The rotor core of a servo motor is stacked from sheets, and I want one sheet to serve the whole core. It presses onto a ground shaft seat of 24.03 mm. A 4 mm wide key stands in that seat with its top 13 mm from the axis.

Eight magnets, 15 mm wide with flat backs, lie round the core with those backs 22 mm from the axis. They are glued and need locating sideways. The core is 54 mm long and is built as four equal packs. To cancel cogging, each pack's magnets must stand 3.75 degrees further round than the last pack's, modulo the magnets' pattern, with all packs on the same straight key. Poles alternate, so the pattern repeats every 90 degrees.

The core must survive 10.5 Nm. Keep the inertia low. The yearly need is 108 sheets for each of 20,000 motors.

Four packs and one straight key suggest four notches in the same sheet. The second, third and fourth each lie 93.75 degrees past the one before, so a pack turned to its next notch moves on by a quarter turn, which the poles don't notice, and 3.75 degrees. One progressive die then makes all 2.16 million sheets, from 0.5 mm M400-50A coated with bonding varnish, which is baked to join the 27 sheets of each pack.

The bore is 24 mm, a 0.03 mm press on the shaft. Notches are 4.04 mm wide, so the key sets the angle closely, and their floors clear its top by 0.3 mm.

Outside, the sheet is 48 mm across with eight flats 15.1 mm wide. Between them stand nibs about 0.8 mm high, which keep the magnets in place while the glue sets.

Eight 6.5 mm holes on a 34.5 mm circle cut the inertia by about 0.3 kg cm². Each lies behind the middle of a magnet, where little flux crosses from pole to pole.

CAD program (OpenSCAD, mm):

```openscad
// Rotor lamination.

$fn = 192;

function gcd(a, b) = b == 0 ? a : gcd(b, a % b);
function lcm(a, b) = a * b / gcd(a, b);

SHEET = 0.5;
TEETH = 12;
CORE_SEAT_D = 24;
KEY_W = 4;
KEY_DEPTH = 3;
KEY_PLAY = 0.04;
POLES = 8;
MAGNET_ROWS = 4;
MAGNET_W = 15;
MAGNET_SEAT = 22;
CORE_D = 48;
LIGHTENING_D = 6.5;
LIGHTENING_PCD = 34.5;
STAGGER = 360 / lcm(TEETH, POLES) / MAGNET_ROWS;  // from row to row, so that their cogging cancels
NOTCH_ANGLES = [for (row = [0 : MAGNET_ROWS - 1])
    360 * row / MAGNET_ROWS + 180 / POLES + (row - (MAGNET_ROWS - 1) / 2) * STAGGER];  // each pack takes the key in another notch

module rounded_rectangle(size, r) {
    offset(r = r)
        square([size[0] - 2 * r, size[1] - 2 * r], center = true);
}

// Eight magnet seats between nibs.
module rotor_outline() {
    difference() {
        circle(d = CORE_D);
        for (i = [0 : POLES - 1])
            rotate(i * 360 / POLES)
                translate([MAGNET_SEAT + 2, 0])
                    square([4, MAGNET_W + 0.1], center = true);
    }
}

// Round, with a notch for each row.
module rotor_bore() {
    floor_r = CORE_SEAT_D / 2 - KEY_DEPTH + KEY_W + 0.3;
    circle(d = CORE_SEAT_D);
    for (angle = NOTCH_ANGLES)
        rotate(angle)
            translate([floor_r - KEY_W / 2, 0])
                rounded_rectangle([KEY_W, KEY_W + KEY_PLAY], 0.3);
}

linear_extrude(height = SHEET)
    difference() {
        rotor_outline();
        rotor_bore();
        for (i = [0 : POLES - 1])
            rotate(i * 360 / POLES)
                translate([LIGHTENING_PCD / 2, 0])
                    circle(d = LIGHTENING_D);
    }
```
